This piece closes the front of a dental syringe and carries the needle. Take the barrel's front face as zero.

Behind zero, the barrel is 11 mm outside with an M10 x 0.5 female thread, 4.5 deep. The cartridge's metal cap, 7.5 mm across, must be centred and must seat exactly at zero; it arrives slightly tilted. Ahead of zero comes a needle hub with an M6 x 0.75 thread in a socket 5 mm deep. The needle's tube is up to 0.65 mm, and its rear point may be as short as 9 mm from the socket's floor. That point has to pass the seat by 2 mm.

The cartridge pushes forward with up to 86 N. Staff fit and remove the piece with bare fingers for washing in alkali and steam at 134 °C. We make 10,000 a year.

The short needle settles the length. With a 5 mm socket seated on a flange 2 mm thick, the socket's floor is 7 mm ahead of the cartridge, so a 9 mm point passes the seat by 2 mm. The nose is 4 mm long and therefore never bottoms in the socket.

The piece is turned from 303 bar, which cuts threads cleanly and needs no coating. An 8.0 mm recess centres the 7.5 mm cap, and its mouth opens to 8.6 mm over 2.5 mm for the tilted entry. The needle hole is 1.0 mm, with a 2 mm countersink that leads the point in.

Both threads end in a relief. At the plug's relief the wall is 0.6 mm, and 86 N gives 86 / (π x 8.6 x 0.6) = 5 MPa. The flange has a straight knurl for the fingers.

The model, in CadQuery:

```python
"""Needle adapter. Its axis is z, with the nose's tip at z = 0 and the barrel's front face, the brief's zero, at z = 6; the barrel lies upward."""

import cadquery as cq

LEAD = 0.35
RELIEF_W, RELIEF_DEPTH = 1, 0.4  # run-out of a thread before its shoulder
KNURL_DEPTH, KNURL_W = 0.2, 0.4  # grooves of the straight knurls
NOSE_D = 6
NOSE_L = 4
NECK_D, NECK_L = 5, 1.2
FLANGE_L, FLANGE_TEETH = 2, 36
PLUG_D, PLUG_L = 10, 3.5  # M10 x 0.5 into the barrel
RECESS_D = 8  # through the plug; seats the cap of an ISO 11499 cartridge 6 behind the nose, in reach of a 9 long rear point
FUNNEL_D, FUNNEL_L = 8.6, 2.5  # lets the cartridge tip in and out, cap first
NEEDLE_D, NEEDLE_SINK_D = 1, 2  # passes and leads in the rear point of a needle of up to 0.65
BARREL_D = 11
BARREL_Z = NOSE_L + FLANGE_L
PLUG_END = BARREL_Z + PLUG_L


def turned(*corners):
    """A body of revolution about z through corners (diameter, z)."""
    return (
        cq.Workplane("XZ")
        .polyline([(d / 2, z) for d, z in corners])
        .close()
        .revolve(360, (0, 0, 0), (0, 1, 0))
    )


def knurl(d, teeth, z, length):
    """The grooves of a straight knurl on diameter d, from z upward."""
    groove = (
        cq.Workplane("XY")
        .polyline([(-KNURL_DEPTH, 0), (KNURL_DEPTH, -KNURL_W), (KNURL_DEPTH, KNURL_W)])
        .close()
        .extrude(length)
        .val()
    )
    return (
        cq.Workplane("XY", origin=(0, 0, z))
        .polarArray(d / 2, 0, 360, teeth)
        .eachpoint(lambda loc: groove.moved(loc))
    )


relief_d = PLUG_D - 2 * RELIEF_DEPTH
adapter = turned(
    (0, 0), (NECK_D, 0), (NOSE_D, (NOSE_D - NECK_D) / 2), (NOSE_D, NOSE_L - NECK_L), (NECK_D, NOSE_L - NECK_L),
    (NECK_D, NOSE_L), (BARREL_D, NOSE_L), (BARREL_D, BARREL_Z), (relief_d, BARREL_Z), (relief_d, BARREL_Z + RELIEF_W),
    (PLUG_D, BARREL_Z + RELIEF_W), (PLUG_D, PLUG_END - LEAD), (PLUG_D - 2 * LEAD, PLUG_END),
    (FUNNEL_D, PLUG_END), (RECESS_D, PLUG_END - FUNNEL_L), (RECESS_D, BARREL_Z), (0, BARREL_Z),
)
adapter = adapter.faces("<Z").workplane(origin=(0, 0, 0)).cskHole(NEEDLE_D, NEEDLE_SINK_D, 90)
result = adapter.cut(knurl(BARREL_D, FLANGE_TEETH, NOSE_L, FLANGE_L))
```
